- The rigid middle of a 75 mm caster wheel, 21 mm wide, under a soft tyre that is moulded on afterwards.
- Datum: the wheel's axis and mid-plane.
- Journal: a greased, plated steel sleeve, 10.8 mm across, that stands still.
- End stops: fixed flat faces 13.05 mm each side of the mid-plane, 17 mm across. From there, domed discs lean inward to a rim 31.5 mm across, which reaches to 9.35 mm from the mid-plane. The wheel must never touch that rim.
- Tyre: at least 5 mm deep under the running face. It must not creep round, lift or slide off.
- Load: 350 N rolling at 4 km/h, 500 N at rest.
- The complete caster has a 350 g limit, so grams count.
- 0 to 40 °C, wet at times. 500,000 a year.

Polypropylene runs on greased steel without a separate bearing, doesn't mind water and is light, so I injection mould the core from it. The hub is 25.5 mm long, which leaves 0.6 mm of float between the stops. At 350 N the bore sees 350/(10.8 × 25.5) = 1.3 MPa. It is reamed to 11 mm, for 0.2 clearance and to take out the mould's draft.

A recess 38 mm across gives the discs' rims room. Across it run a 3.6 mm web and twelve 2.1 mm spokes on each side, falling away from the hub.

The rim is 7.5 mm thick, which would sink and cool slowly if solid. Twelve pockets from one side core it out to walls of about 2 mm. Everything draws along the axis, and the walls have 0.5 to 1 degree of draft.

The web carries on outside the rim as a rib 62 mm across, with 24 holes of 2 mm. The tyre's melt runs through them and locks, with 6.5 mm left above the rib.

CAD program (CadQuery, mm):

```python
"""Wheel core. Hub, web, spokes and a broad rim with a pierced rib; all of it draws along the axis."""

from math import radians, tan
import cadquery as cq

WHEEL_W = 21
FORK_T, FORK_W = 2, 32
GUARD_T = 0.8
ENTRY = 0.3  # room to slide wheel and guards in between the legs, which the nut then draws shut
SLEEVE_L = FORK_W - 2 * FORK_T - ENTRY - 2 * GUARD_T  # between its shoulders
CORE_D, RECESS_D, DRAFT = 53, 38, 1
WEB_T, ROOT_R = 3.6, 0.7
BORE_D, HUB_D, FLOAT = 11, 16.5, 0.6
HUB_L = SLEEVE_L - FLOAT
SPOKE_N, SPOKE_T, SPOKE_Z = 12, 2.1, 11
POCKET_L, POCKET_W, POCKET_FLOOR = 10, 3, 2.6  # they core the rim out from its far side
RIB_D, RIB_R, KEY_N, KEY_D, KEY_R = 62, 1.2, 24, 2, 28.5  # a low rib, through whose holes the tread locks

face_z, hub_z, web_z = WHEEL_W / 2, HUB_L / 2, WEB_T / 2
lean, rim_r = tan(radians(DRAFT)), (CORE_D + RECESS_D) / 4
rim_lean = lean * (face_z - web_z)
core = (
    cq.Workplane("XZ")
    .polyline([
        (0, 0), (RIB_D / 2, 0), (RIB_D / 2, web_z), (CORE_D / 2 + rim_lean, web_z),
        (CORE_D / 2, face_z), (RECESS_D / 2, face_z), (RECESS_D / 2 - rim_lean, web_z),
        (HUB_D / 2 + lean * (hub_z - web_z), web_z), (HUB_D / 2, hub_z), (0, hub_z),
    ])
    .close()
    .revolve(360, (0, 0, 0), (0, 1, 0))
)
core = (
    core.edges("%CIRCLE")
    .filter(lambda e: abs(e.Center().z - web_z) < 0.01 and e.radius() < KEY_R)
    .fillet(ROOT_R)
)
core = (
    core.edges("%CIRCLE")
    .filter(lambda e: abs(e.Center().z - web_z) < 0.01 and e.radius() > KEY_R)
    .fillet(RIB_R)
)

inner_r, outer_r = HUB_D / 2 - ROOT_R, RECESS_D / 2 + ROOT_R
spokes = (
    cq.Workplane("XY")
    .polarArray((rim_r + BORE_D / 2) / 2, 0, 360, SPOKE_N)
    .rect(rim_r - BORE_D / 2, SPOKE_T)
    .extrude(SPOKE_Z, taper=DRAFT / 2)
)
# the spokes fall from the hub to the web
fall = (
    cq.Workplane("XZ")
    .polyline([(inner_r, 0), (outer_r, 0), (inner_r, SPOKE_Z)])
    .close()
    .revolve(360, (0, 0, 0), (0, 1, 0))
)
core = core.union(spokes.intersect(fall)).mirror("XY", union=True)

pockets = (
    cq.Workplane("XY", origin=(0, 0, -face_z))
    .polarArray(rim_r, 180 / SPOKE_N, 360, SPOKE_N)
    .slot2D(POCKET_L, POCKET_W, 90)
    .extrude(WHEEL_W - POCKET_FLOOR, taper=DRAFT / 2)
)
result = (
    core.cut(pockets)
    .faces(">Z").workplane(origin=(0, 0, 0))
    .hole(BORE_D)
    .polarArray(KEY_R, 0, 360, KEY_N)
    .hole(KEY_D)
)
```
